- Small pinion that a screwdriver turns from the front of a timer relay. One shape serves two places: full scale and time unit.
- Heights count forward from the frame's floor. A fixed 1.8 mm axle carries it, with its tip at 2.6 mm.
- Mating teeth are module 0.4, 20 degrees. In one place: an acetal gear, 30 teeth, 9.0 mm away, at 0.2 to 1.6 mm. In the other: a PA6 idler, 18 teeth, 6.6 mm away, at 0.2 to 2.9 mm.
- A face plate traps it. The plate's back is at 4.2 mm, its outer face at 5.3 mm, its hole 4.5 mm wide.
- The nearest wall is 3.7 mm from the axis.
- Flat and cross blades must fit; fingers must not turn it.
- Torque: 15 mN m at the 30-tooth gear (estimate, to be tested) x 15/30 = 7.5 mN m, a few times a year.
- -10 to +55 C; 200,000 a year.

Both places call for the same pinion: 2 x 9.0 / 0.4 - 30 = 15 teeth, and 2 x 6.6 / 0.4 - 18 = 15. It is injection moulded in acetal, which slides well. Acetal on acetal wears faster than unlike plastics, but a few turns a year allow it.

The teeth are 1.7 mm wide and cover the gear's 1.4 mm. In front, a 5.0 mm collar stops 0.1 mm behind the plate. It can hardly be wider, because the taller idler's tips pass it by 6.6 - 4.0 - 2.5 = 0.1 mm.

The 4.2 mm head ends flush with the face, so fingers find no hold. Its recess is 1.4 mm deep, and one of the two 0.9 mm slots runs right across for a flat blade.

The blind 2.0 mm bore ends 0.1 mm ahead of the axle's tip, while the pinion's back clears the floor by 0.2 mm. A push from the screwdriver therefore lands on the tip, and the teeth don't rub on the floor. The gate sits in a 0.35 mm recess in the back.

The model, in build123d:

```python
"""Selector. z points to the front, and z = 0 lies 5.2 mm ahead of the frame's floor."""

from math import acos, cos, degrees, radians, tan
from build123d import *

PLAY = 0.1  # a side, between moulded pieces
END_PLAY = 0.2  # along the axis, at latches and behind what is trapped
UP = (Align.CENTER, Align.CENTER, Align.MIN)


def polar(radius, angle):
    return Vector(radius, 0).rotate(Axis.Z, angle)


def meshed(teeth, way, wheel_teeth, wheel_turn=0, near=0):
    """The turn, nearest to `near`, at which a gear meshes with the wheel that lies along `way`."""
    turn = way + (180 + (way + 180 - wheel_turn) * wheel_teeth) / teeth
    return turn + round((near - turn) * teeth / 360) * 360 / teeth


PLATE_T = 1
FILM_T = 0.1
HEAD_D, CROSS_W, CROSS_L, CROSS_DEEP = 4.2, 0.9, 3.2, 1.4
FLOOR_Z = -5.2
MODULE, BACKLASH, PRESSURE_ANGLE = 0.4, 0.06, 20
PINION = 15
WHEEL = 30
MODE_WAY = 240
MODE_TURN, INDEX_R, INDEX_D = meshed(PINION, MODE_WAY, WHEEL, near=30), 5, 1  # only for the disc, which this part lacks
GEAR_BACK_Z = FLOOR_Z + END_PLAY
PINION_Z = -3.3
COLLAR_R, STUB_D, STUB_Z, MODE_DISC_D, MODE_DISC_T = 2.5, 2, -2.6, 10.8, 0.9
GATE_R, DIMPLE_D, DIMPLE_DEEP = 1.55, 1.2, 0.35  # pin gates lie sunk, clear of what slides over them


def gear_outline(teeth):
    """Involute spur gear with a tooth on +x."""
    pitch_r = MODULE * teeth / 2
    base_r, root_r, tip_r = pitch_r * cos(radians(PRESSURE_ANGLE)), pitch_r - 1.25 * MODULE, pitch_r + MODULE

    def involute(r):
        return tan(acos(base_r / r)) - acos(base_r / r)

    def half_angle(r):
        return 90 / teeth + degrees(involute(pitch_r) - involute(r) - BACKLASH / 4 / pitch_r)

    flank = [polar(r, half_angle(r)) for r in (max(base_r, root_r - 0.05), pitch_r, tip_r)]
    with BuildSketch() as tooth:
        with BuildLine():
            Line((0, 0), flank[0])
            ThreePointArc(flank)
            mirror(about=Plane.XZ)
            CenterArc((0, 0), tip_r, -half_angle(tip_r), 2 * half_angle(tip_r))
        make_face()
        Circle(root_r - 0.2, mode=Mode.SUBTRACT)
    with BuildSketch() as gear:
        Circle(root_r)
        with PolarLocations(0, teeth):
            add(tooth.sketch)
    return gear.sketch


disc = False  # the timer's mode selector is drawn by the same program and has a disc; this part has none

teeth = gear_outline(PINION)
with BuildPart() as selector:
    with BuildSketch(Plane.XY.offset(GEAR_BACK_Z)):
        add(teeth)
    extrude(amount=PINION_Z - GEAR_BACK_Z)
    with Locations((0, 0, PINION_Z)):
        Cylinder(HEAD_D / 2, FILM_T - PINION_Z, align=UP)
    if disc:  # not built here
        with BuildSketch(Plane.XY.offset(PINION_Z)):
            Circle(MODE_DISC_D / 2)
            with PolarLocations(INDEX_R - INDEX_D / 2, 1, MODE_WAY - MODE_TURN):  # notch in the disc's edge
                SlotOverall(2 * INDEX_D, INDEX_D, align=(Align.MIN, Align.CENTER), mode=Mode.SUBTRACT)
        extrude(amount=MODE_DISC_T)
    else:
        with Locations((0, 0, GEAR_BACK_Z)):
            Cylinder(GATE_R + DIMPLE_D / 2, DIMPLE_DEEP, align=UP, mode=Mode.SUBTRACT)
    with Locations((0, 0, PINION_Z)):  # collar behind the scale plate
        Cylinder(COLLAR_R, -PLATE_T - PLAY - PINION_Z, align=UP)
    with BuildSketch(Plane.XY.offset(FILM_T)):  # cross recess; its long slot takes a flat blade too
        Rectangle(HEAD_D + 2, CROSS_W)
        Rectangle(CROSS_W, CROSS_L)
    extrude(amount=-CROSS_DEEP, mode=Mode.SUBTRACT)
    with Locations((0, 0, GEAR_BACK_Z)):
        Cylinder(STUB_D / 2, STUB_Z + PLAY - GEAR_BACK_Z, align=UP, mode=Mode.SUBTRACT)

result = selector.part
```
